- A breaker's latch and cradle are flat plates, 2.5 mm thick, that hook onto each other edge to edge. Each turns on its own 4 mm pin, midway between two side plates whose inner faces are 34 mm apart.
- This part fills the space on one side of such a plate. Two of them keep the plate in the middle.
- At least 1.5 mm of the two hooked edges must stay in line, wherever the play lets the plates drift.
- The plates must never be clamped, because they have to swing freely when the breaker trips.
- Lever legs and spring coils pass the pin, the nearest of them 3.4 mm from its axis.
- It carries only light sideways contact, in a greased mechanism that isn't serviced.
- We need 240,000 a year.

This part only keeps a distance, so a piece of tube is enough. It is sawn from brass tube and tumbled to take off the burrs. Brass doesn't rust, so the narrow bore needs no plating.

- **Length:** 15.6 mm, sawn to ±0.05 mm. Two spacers and the 2.5 mm plate take up 33.7 of the 34 mm, which leaves 0.3 mm of play, so nothing is clamped. The sawing changes that play by at most 0.1 mm. Spacers of 15.4 mm would leave 0.7 mm. If latch and cradle only slide apart along their pins, 2.5 - 0.7 = 1.8 mm of their edges still meet. But the plates can lean too, and then the need is missed. Bores of 4.1 mm leave 0.1 mm round the pin over a thickness of 2.5 mm, a lean of 0.039. That shifts the cradle's edge, 32 mm from its pin, by 1.25 mm and the latch's, 9 mm from its pin, by 0.35 mm. Leaning uses up 0.2 mm of the play, and the other 0.5 mm adds to the shift: 1.25 + 0.35 + 0.5 = 2.1 mm. Only 0.4 mm of the edges then meet, 1.1 mm too little. The longer spacer alone brings that to 0.8 mm, so the designer of latch and cradle is asked to finish the bores of both plates to at most 0.03 mm over the pin, still free to turn. They then lean by at most 0.012. The edges part by at most 0.4 + 0.1 + 0.3 = 0.8 mm, and 1.7 mm still meet, or 1.6 mm with all the spacers at their shortest.
- **Bore:** 4.2 mm, a loose fit on the 4 mm pin.
- **Outside:** 5 mm, with a wall of 0.4 mm. The lever passes 3.4 mm from the axis, so it clears the tube by 0.9 mm. A 7 mm tube would foul it.

The model, in build123d:

```python
"""Spacer."""

from build123d import *

SPACER_D = 5
SPACER_WALL = 0.4
SPACER_L = 15.6  # two of them leave the plate 0.3 of play


def discs(d, *centres):
    with BuildSketch() as plan:
        with Locations(*centres or [(0, 0)]):
            Circle(d / 2)
    return plan.sketch


def combined(shapes, less=()):
    with BuildSketch() as plan:
        for shape in shapes:
            add(shape)
        for shape in less:
            add(shape, mode=Mode.SUBTRACT)
    return plan.sketch


def prism(plan, start, end, mode=Mode.ADD, plane=Plane.XY):
    extrude(plane.offset(start) * plan, end - start, dir=plane.z_dir, mode=mode)


def plate(plan, t, *holes):
    with BuildPart() as piece:
        prism(combined([plan], holes), 0, t)
    return piece.part


result = plate(discs(SPACER_D), SPACER_L, discs(SPACER_D - 2 * SPACER_WALL))
```
